The brush roller's gear case needs a cover that keeps grease in and supports the gears' outer ends. Heights are from the case's floor; distances run along the straight gear line from the roller's axis.
- The case's rim is at 8.8 mm. Its outline is a belt round radii of 9.9, 11.8, 13.0 and 13.1 mm at 0, 15.75, 28.7 and 41.6 mm.
- Three 2.2 mm screws at (19,−15), (26,16) and (51.2,−10.6) along and across the line; the first two ears are 7.6 mm wide, the third 5.4 mm.
- Gear pins, 2 x 12 mm, at 15.75 and 28.7 mm, from −1.6 to 10.4 mm. A gate mark 2.4 mm from each pin's axis turns with its gear.
- The acetal socket gear at 0 mm ends in a 7 mm stub at 12.2 mm, which turns at 1,200 rpm under up to 13 N, and under 6.2 N at most as a minute's mean.
- A wheel housing stands at 13.9 mm.

A flat plate of 2.5 mm would close the case, but the stub reaches 3.4 mm beyond the rim. So a boss, 11 mm across and 2 mm high, rises over it. It ends at 13.3 mm, 0.6 mm from the wheel housing.

The stub runs straight in the moulding, on 3.1 mm of a 7.15 mm bore. The pressure is 13 / (7 x 3.1) = 0.6 MPa at the peak and 6.2 / (7 x 3.1) = 0.29 MPa in lasting work. The stub rubs at 3.14 x 0.007 x 1,200 / 60 = 0.44 m/s, so pressure times speed is 0.26 MPa m/s at the peak and 0.13 in lasting work. Dry, acetal in nylon bears about 0.1; greased, it bears a few times that, and needs no bush. PA6 is therefore the material, injection moulded in a plain two-plate mould.

Blind holes 1.65 mm deep catch the ends of the gear pins, which then can't creep out. Round each of them runs a groove, 1.4 mm wide and 0.6 mm deep, in which the gear's gate mark passes freely.

The outline follows the case's rim. Screw heads sit in seats 0.5 mm deep.

The model, in build123d:

```python
"""Roller gear cover."""

import math
from build123d import *

DRAFT = 0.6
SMALL_CLEAR = 2.4
SMALL_BOSS = 5.0
RUNNING = 0.15
ROLLER_MESHES = [(0.7, 20, 25), (0.7, 25, 12), (0.6, 34, 9)]  # 6.3 : 1
GEAR_PIN = 2
GEAR_PIN_L = 12
GEAR_ROOM = 8.8
GEAR_GATE_R, GATE_GROOVE = 2.4, (1.4, 0.6)  # each gear's gate mark runs in a groove round its pin, so wide and so deep
CASE_WALL = 1.6
CASE_LID = 2.5
EAR_TOP = GEAR_ROOM + 2
STUB_D = 7
STUB_TOP = GEAR_ROOM + 1.4
ROLLER_ANGLE = 100
STUB_BOSS_D, STUB_BOSS_H = 11, 2  # width and height of the boss in which the socket gear's stub runs
ROLLER_ROOM, ROLLER_EARS = [(0, 8.3), (15.75, 10.2), (28.7, 11.4), (41.6, 11.5)], [(19, -15), (26, 16), (51.2, -10.6)]


def turned(x, y, angle):
    c, s = math.cos(math.radians(angle)), math.sin(math.radians(angle))
    return x * c - y * s, x * s + y * c


def closed(corners):
    """A wire from corners given as (start, middle, end) of their arcs; a sharp corner has no middle."""
    edges = []
    for (a, middle, b), (following, _, _) in zip(corners, corners[1:] + corners[:1]):
        edges += [Edge.make_three_point_arc(a, middle, b)] if middle else []
        edges += [Edge.make_line(b, following)] if (b - following).length > 1e-6 else []
    return Wire(edges)


def polygon(*points, r=0):
    """Corners (x, y) or (x, y, radius)."""
    if sum(a[0] * b[1] - a[1] * b[0] for a, b in zip(points, points[1:] + points[:1])) < 0:
        points = points[::-1]

    def outline(grow=0):
        corners = []
        for a, b, c in zip(points[-1:] + points, points, points[1:] + points[:1]):
            u, v = (Vector(*b[:2]) - Vector(*a[:2])).normalized(), (Vector(*c[:2]) - Vector(*b[:2])).normalized()
            out, way = Vector(u.Y + v.Y, -u.X - v.X) / (1 + u.dot(v)), math.copysign(1, u.cross(v).Z)
            at, radius = Vector(*b[:2]) + out * grow, b[2] if len(b) > 2 else r
            radius = max(radius + way * grow, 0.2) if radius else 0
            leg, centre = radius * abs(u.cross(v).Z) / (1 + u.dot(v)), at - out * way * radius
            corners.append((at - u * leg, centre + out.normalized() * way * radius if radius else None, at + v * leg))
        return closed(corners)
    return outline


def belt(*circles):
    """What a belt encloses that runs anticlockwise round circles (x, y, radius)."""
    normals = [math.atan2(b[1] - a[1], b[0] - a[0]) - math.acos((a[2] - b[2]) / math.dist(a[:2], b[:2])) for a, b in zip(circles, circles[1:] + circles[:1])]

    def outline(grow=0):
        return closed([tuple(Vector(x + (r + grow) * math.cos(t), y + (r + grow) * math.sin(t)) for t in (a, a + (b - a) % math.tau / 2, b))
                       for (x, y, r), a, b in zip(circles, normals[-1:] + normals, normals)])
    return outline


def disc(d, at=(0, 0)):
    return lambda grow=0: Wire.make_circle(d / 2 + grow, Plane((*at, 0)))


def prism(outline, z0, z1, grow=0, draft=DRAFT, on=Plane.XY, crown=0):
    """The outline at z0, run to z1 and narrowing by the draft; a negative draft widens it. Crown is the radius of its edge at z1."""
    if crown:
        solid = prism(outline, z0, z1, grow, draft, on)
        return solid.fillet(crown, solid.edges().group_by(Axis(on.origin, on.z_dir * (z1 - z0)))[-1])
    start = on.offset(z0).from_local_coords(outline(grow))
    if not draft:
        return Solid.extrude(Face(start), on.z_dir * (z1 - z0))
    return Solid.make_loft([start, on.offset(z1).from_local_coords(outline(grow - abs(z1 - z0) * math.tan(math.radians(draft))))], ruled=True)


def ring(profile, span=None):
    """A profile of (radius, height) revolved about z, all round or between two bearings."""
    first, last = span or (180, 540)
    return Solid.revolve(Face(Plane.XZ.from_local_coords(polygon(*profile)())), last - first, Axis.Z).rotate(Axis.Z, first - 90)


def pad(outlines, *args, mode=Mode.ADD, **words):
    """Adds one prism, or one for each outline of a list, to the part being built."""
    add([prism(o, *args, **words) for o in (outlines if isinstance(outlines, list) else [outlines])], mode=mode)


def pocket(outlines, *args, **words):
    pad(outlines, *args, mode=Mode.SUBTRACT, **words)


def holes(d, places, z0, z1, on=Plane.XY, lead=0, draft=0):
    """Cored holes; lead is a lead-in chamfer at z0."""
    pocket([disc(d, p) for p in places], z0, z1, draft=draft, on=on)
    if lead:
        pocket([disc(d + 2 * lead, p) for p in places], z0, z0 + math.copysign(lead, z1 - z0), draft=45, on=on)


def bosses(d, places, z0, z1, on=Plane.XY):
    """Round bosses from their root z0 to their end z1, where they are d across."""
    pad([disc(d, p) for p in places], z1, z0, draft=-DRAFT, on=on)


def train(meshes, angle, turn=0):
    """Each axis of a straight gear train, from the output to the motor: its place, and the turn at which its teeth mesh."""
    axes, run = [((0, 0), turn)], 0
    for module, wheel, pinion in meshes:
        run += module * (wheel + pinion) / 2
        axes.append((turned(run, 0, angle), angle + 180 + ((angle - axes[-1][1]) * wheel + 180) / pinion))
    return axes


ROLLER_TRAIN = train(ROLLER_MESHES, ROLLER_ANGLE)


def room(stations, angle):
    """The inside of a gear case: radii at distances along its train."""
    circles = [(*turned(s, 0, angle), r) for s, r in stations]
    return belt(*circles, *circles[-2:0:-1])


def spots(places, angle):
    return [turned(*p, angle) for p in places]


def gate_grooves(axes, z, way):
    half, depth = GATE_GROOVE[0] / 2, way * GATE_GROOVE[1]
    with Locations(*[p for p, _ in axes[1:-1]]):
        add(ring([(GEAR_GATE_R - half, z), (GEAR_GATE_R + half, z), (GEAR_GATE_R + half - 0.05, z + depth), (GEAR_GATE_R - half + 0.05, z + depth)]), mode=Mode.SUBTRACT)


def gear_cover(inside, ears, axes, stub_top=STUB_TOP):
    top = GEAR_ROOM + CASE_LID
    pad(inside, GEAR_ROOM, top, grow=CASE_WALL, draft=0)
    pad([disc(SMALL_BOSS + 0.4, p) for p in ears], GEAR_ROOM, top, draft=0)
    holes(SMALL_BOSS + 0.8, ears, EAR_TOP, top)
    holes(SMALL_CLEAR, ears, GEAR_ROOM, top)
    holes(GEAR_PIN + 0.05, [p for p, _ in axes[1:-1]], GEAR_ROOM, (GEAR_ROOM + GEAR_PIN_L) / 2 + 0.05, lead=0.3)
    holes(STUB_D + RUNNING, [(0, 0)], GEAR_ROOM, stub_top + RUNNING, lead=0.3)
    gate_grooves(axes, GEAR_ROOM, 1)


ROLLER_INSIDE, ROLLER_EAR_SPOTS = room(ROLLER_ROOM, ROLLER_ANGLE), spots(ROLLER_EARS, ROLLER_ANGLE)

with BuildPart() as cover:
    pad([disc(SMALL_BOSS + 2.6, p) for p in ROLLER_EAR_SPOTS[:2]], GEAR_ROOM, GEAR_ROOM + CASE_LID, draft=0)
    bosses(STUB_BOSS_D, [(0, 0)], GEAR_ROOM + CASE_LID, GEAR_ROOM + CASE_LID + STUB_BOSS_H)
    gear_cover(ROLLER_INSIDE, ROLLER_EAR_SPOTS, ROLLER_TRAIN, STUB_TOP + STUB_BOSS_H)

result = cover.part
```
